- Holds one motor and one rotor shaft of a toy quadcopter at a fixed gear distance.
- Datum: rotor axis x = 0, support ledges z = 0, x positive outward.
- Motor: 8.5 × 20 mm can at x = −14.2, shaft down, lower face at z = 1. Its 4.7 mm pinion must pass.
- Two bronze bushes, 4 mm outside and 2 mm long, with outer faces at z = 0 and z = 21.
- Shell below: a 1.6 mm peg at x = −21.7 and a 3.2 mm boss at x = 15, both standing up past the ledges.
- Shell above: roof at z = 19.9 with a 6 mm hole on the rotor axis. The space under it is 8.6 mm wide.
- Peak rotor torque 8 mN m; tooth force 0.65 N.
- Warm motor, damp air.
- 400,000 a year.

Gear distance matters most, so both axes sit in one moulding. It is moulded in PA12, which is tough and takes the motor's warmth. It also swells in damp air, by about 0.3 %, and that decides the fixing. The hole at the peg is 0.08 mm tight, while the fork at the far boss has about 0.6 mm of end room. Growth of 0.3 % over 36.7 mm is 0.11 mm.

PA6 is cheaper and as tough, but grows 1.5 %. The fork takes even that, 0.55 mm, but the rest of the mount does not. Over the 14.2 mm between the axes it opens the gears by 0.21 mm; their contact ratio falls from about 1.4 to 0.93, and they no longer mesh without a break. The tube, 21.7 mm from the peg, moves 0.33 mm in a roof hole that leaves it 0.15 mm, and the web grows 0.30 mm against a roof that leaves it none. So in PA6 the mount fails in damp air. In PA12 it grows only 0.04 mm between the axes, which keeps the contact ratio at about 1.3, 0.07 mm at the tube and 0.06 mm under the roof, which the roof's thin wall can give. PA12 costs more a kilo, but a mount weighs only 0.84 g.

The motor stands in a sleeve 7.5 mm high. Three crush ribs reach 0.1 mm into the can's outline and grip it whatever the bore's tolerance.

The shaft tube is 21 mm tall and 5.7 mm across at its top, which clears the roof's hole by 0.15 mm a side while dry. Its bush seats are 3.90 mm for a press fit. A web that thins from 1.1 to 0.7 mm ties sleeve to tube and rises to 19.9 mm, where the roof holds the mount down.

CAD program (build123d, mm):

```python
"""Motor mount, moulded in PA12: PA6 swells too much for the gears and the roof."""

from functools import cache
from math import radians, tan
from build123d import *

WALL = 0.9
MODULE = 0.4
PINION_TEETH = 9
GEAR_TEETH = 62
MOTOR_X = -MODULE * (PINION_TEETH + GEAR_TEETH) / 2
MOTOR_D = 8.5
BUSH_D = 4
BUSH_L = 2
BUSH_SEAT_D = BUSH_D - 0.1
LEAD_IN = 0.3
MOUNT_Z = -6.6
MOUNT_PLATE = 1
MOUNT_H = 21
SLEEVE_H = 7.5
TUBE_D = 5.7
MOUNT_PEG_X, MOUNT_PEG_D, MOUNT_PEG_FIT, MOTOR_GRIP, CRUSH = -21.7, 1.6, 0.08, 2.5, 0.1
FORK_ROOM = 0.5  # the mount is fixed at its peg; its fork slides on the boss at x = 15 as the nylon swells
HUMP_TOP = 14.2
GUARD_SCREW_X = 15
BOSS_D = 3.1
CUT, KEEP = Mode.SUBTRACT, Mode.INTERSECT


def stud(d, root, tip, draft=0.6):
    """A round boss or core pin along z, d across at its tip."""
    axis, length = Plane((0, 0, root), z_dir=(0, 0, tip - root)), abs(tip - root)
    return Solid.make_cone(d / 2 + length * tan(radians(draft)), d / 2, length, axis) if draft else Solid.make_cylinder(d / 2, length, axis)


def rib(x, y, root, tip, draft=0.6, radius=0):
    """A rib or block along z, x by y at its tip."""
    grow = abs(tip - root) * tan(radians(draft))
    with BuildPart() as block:
        for z, more in ((root, grow), (tip, 0)):
            with BuildSketch(Plane.XY.offset(z)):
                RectangleRounded(x + 2 * more, y + 2 * more, radius + more) if radius else Rectangle(x + 2 * more, y + 2 * more)
        loft(ruled=True)
    return block.part


def turned(*points):
    """A solid of revolution about z from its (r, z) outline."""
    with BuildPart() as body:
        with BuildSketch(Plane.XZ):
            Polygon(*points, align=None)
        revolve(axis=Axis.Z)
    return body.part


def bore(d, depth):
    """A bore up from z = 0, with a lead-in."""
    return turned((0, 0), (d / 2 + LEAD_IN / 2, 0), (d / 2, LEAD_IN), (d / 2, depth), (0, depth))


@cache
def make_motor_mount():
    """One moulding sets the distance between motor and shaft."""
    shoulder, sleeve_d = HUMP_TOP - WALL - MOUNT_Z, MOTOR_D + 1.7
    with BuildPart() as mount:
        with BuildSketch():
            with Locations(((MOUNT_PEG_X + GUARD_SCREW_X) / 2, 0)):
                Rectangle(GUARD_SCREW_X - MOUNT_PEG_X, 3.6)
            with Locations((MOUNT_PEG_X, 0)):
                Circle(2)
            with Locations((GUARD_SCREW_X - 2, 0)):
                RectangleRounded(4.4, 6.6, 1)
            with Locations((GUARD_SCREW_X + 1, 0)):
                SlotOverall(BOSS_D + 2.3 + 2 * FORK_ROOM, BOSS_D + 0.3, mode=CUT)
            with Locations((MOUNT_PEG_X, 0)):
                Circle((MOUNT_PEG_D - MOUNT_PEG_FIT) / 2, mode=CUT)
        extrude(amount=MOUNT_PLATE)
        with BuildPart():
            with BuildSketch(Plane.XZ):
                Polygon((MOTOR_X + 4.6, 0), (12.5, 0), (12.5, 2), (5, 4), (3.8, shoulder), (-4.6, shoulder), (-5.6, SLEEVE_H + 2), (MOTOR_X + 4.6, SLEEVE_H - 1), align=None)
            extrude(amount=2, both=True)
            add(rib(3 * -MOTOR_X, 0.7, 0, MOUNT_H, 0.55), mode=KEEP)
        add(stud(TUBE_D, 0, MOUNT_H, 0.55))
        chamfer(mount.edges().sort_by(Axis.Z)[-1], LEAD_IN)
        with Locations((MOTOR_X, 0)):
            add(stud(sleeve_d, 0, SLEEVE_H, 0.8))
            r = MOTOR_D / 2 - 0.01
            add(turned((0, 0), (2.6, 0), (2.7, MOUNT_PLATE), (r, MOUNT_PLATE), (r, MOUNT_PLATE + MOTOR_GRIP), (r + 0.09, SLEEVE_H - 0.6), (r + 0.3, SLEEVE_H), (0, SLEEVE_H)), mode=CUT)
            with PolarLocations(MOTOR_D / 2 - CRUSH + 0.4, 3, 60):  # crush ribs grip the motor whatever the bore's tolerance
                add(turned((0, MOUNT_PLATE), (0.4, MOUNT_PLATE), (0.35, SLEEVE_H - 2), (0.1, SLEEVE_H - 1), (0, SLEEVE_H - 1)))
        with Locations(Pos(), Location((0, 0, MOUNT_H), (180, 0, 0))):
            add(bore(BUSH_SEAT_D, BUSH_L), mode=CUT)
        add(stud(BUSH_D - 1.2, MOUNT_H, BUSH_L, 0.55), mode=CUT)
    return mount.part


result = make_motor_mount()
```
